The vertical ram of a measuring machine is a 60 mm square tube. This part closes its top and links it to drive, balance cylinder and stops. Positions are from the ram's axis.

- The tube's top is milled to 51 mm square, corner radius 6, 19 mm deep. Two M4 screws come through its front wall and two through its rear, 10 mm either side of the middle, 9 mm down.
- The balance cylinder hangs from a gland: thread M24 x 1, 20 mm long under its shoulder.
- The belt's bracket is held by M4 screws from above, 22 mm left, 12 and 24 mm forward. Pull 162 N.
- Leads of 3 and 2 mm pass 18 mm right, 18 mm forward.
- Lower stop: a 15 mm rubber buffer under the cap, 54 mm right. Upper stop: a 25 mm one above, 20 mm right and 20 back. Up to 500 N each.
- Walls stand 59.5 mm to left and right.
- 200 a year.

The lower buffer stands outside the ram, so the cap needs an ear over it. With the many threads, that makes it a milled part in 6061.

The body is 60 mm square and 20 mm thick. A spigot 50.9 mm square goes 18 mm into the tube and centres the cap; the M4 screws enter it from the sides.

The ear is 20 mm wide and ends at 58 mm, 1.5 mm short of the wall. The buffer pushes 24 mm out from the body: 500 × 24 = 12,000 N·mm on a modulus of 1,333 mm³, or 9 MPa. Radii of 9 mm blend it in.

The M24 x 1 thread runs through cap and spigot, so the cylinder hangs on the ram's axis and its force doesn't tilt the ram. A 7 mm hole passes the leads. The belt bracket's M4 threads are blind, 10 mm deep, beside the gland.

Without its holes the cap can't be screwed to the tube or take gland, leads or belt bracket. The program drills:

- M24 x 1 on the axis, through all 38 mm.
- A 7 mm hole through all 38 mm, 18 mm right and 18 mm forward.
- Two M4 threads from above, 10 mm deep, 22 mm left, 12 and 24 mm forward.
- Four M4 threads in the spigot, 9 mm deep, two from the front and two from the rear, 10 mm either side of the middle and 9 mm below the body. Their tap holes go 12 mm deep and stop almost 4 mm short of the gland's thread.

CAD program (FreeCAD, mm):

```python
"""Ram cap. Its threads are drawn at their full diameter."""

import math
import FreeCAD as App
import Part
from FreeCAD import Vector

END_BORE_R = 6
PLUG_PLAY = 0.1
LEAD_IN = 0.5
RAM = 60
RAM_WALL = 4.5
RAM_CAP_T = 20
RAM_CAP_EAR = 58
RAM_SPIGOT = 18
GLAND_THREAD = (24, 1)
PROBE_LEAD = (18, -18)


class Bore:
    """A drilled hole: mouth, direction, diameter and depth; with a pitch it is tapped that deep and drilled on to `core`."""

    def __init__(self, at, way, d, depth, pitch=0, core=0, through=False):
        self.at, self.way, self.d, self.depth = at, way, d, depth
        self.pitch, self.core, self.through = pitch, core, through


def about(size):
    return (-size / 2, size / 2)


def oblong(x, y, r):
    return [(x[0], y[0], r), (x[1], y[0], r), (x[1], y[1], r), (x[0], y[1], r)]


def sketch_of(outline):
    """The face inside an outline of square corners, each with its radius."""
    arcs = []
    for i, (x, y, r) in enumerate(outline):
        corner = Vector(x, y, 0)
        before = (Vector(*outline[i - 1][:2], 0) - corner).normalize()
        after = (Vector(*outline[(i + 1) % len(outline)][:2], 0) - corner).normalize()
        middle = corner + (before + after) * (r * (1 - math.sqrt(0.5)))
        arcs.append((corner + before * r, middle, corner + after * r))
    edges = []
    for arc, following in zip(arcs, arcs[1:] + arcs[:1]):
        edges.append(Part.Arc(*arc).toShape())
        edges.append(Part.LineSegment(arc[2], following[0]).toShape())
    return Part.Face(Part.Wire(edges))


def prism(outline, span):
    """An outline in x y extruded along Z."""
    face = sketch_of(outline)
    face.translate(Vector(0, 0, span[0]))
    return face.extrude(Vector(0, 0, span[1] - span[0]))


def drill(shape, holes):
    cutters = []
    for hole in holes:
        at, way = Vector(*hole.at), Vector(*hole.way)
        cutters.append(Part.makeCylinder(hole.d / 2, hole.depth + 0.3 * hole.through, at, way))
        if hole.core:
            cutters.append(Part.makeCylinder((hole.d - hole.pitch) / 2, hole.core, at, way))
    for cutter in cutters:
        shape = shape.cut(cutter)
    return shape


HOLES = {"Ram cap": [
    Bore((0, 0, RAM_CAP_T), (0, 0, -1), GLAND_THREAD[0], RAM_CAP_T + RAM_SPIGOT, GLAND_THREAD[1], through=True),
    Bore((*PROBE_LEAD, RAM_CAP_T), (0, 0, -1), 7, RAM_CAP_T + RAM_SPIGOT, through=True),
    *(Bore((-22, y, RAM_CAP_T), (0, 0, -1), 4, 10, 0.7, 13) for y in (-12, -24)),  # for the belt's bracket
    *(Bore((x, side * (RAM / 2 - RAM_WALL), -RAM_SPIGOT / 2), (0, -side, 0), 4, 9, 0.7, 12) for side in (-1, 1) for x in (-10, 10)),  # for the tube's screws
]}


def end_bore(size, wall, play=0):
    """The milled end of a tube; with play, the plug that goes into it."""
    return oblong(*(about(side - 2 * wall - play) for side in size), END_BORE_R)


RAM_PLUG = end_bore((RAM, RAM), RAM_WALL, PLUG_PLAY)

half = RAM / 2
cap = prism([(-half, -half, 2), (half, -half, 2), (half, -10, 9), (RAM_CAP_EAR, -10, 3), (RAM_CAP_EAR, 10, 3), (half, 10, 9), (half, half, 2), (-half, half, 2)], (0, RAM_CAP_T))
cap = cap.fuse(prism(RAM_PLUG, (-RAM_SPIGOT, 0))).removeSplitter()
cap = cap.makeChamfer(LEAD_IN, [e for e in cap.Edges if abs(e.CenterOfMass.z + RAM_SPIGOT) < 1e-4])
cap = drill(cap, HOLES["Ram cap"])

result = cap
Part.show(result)
```
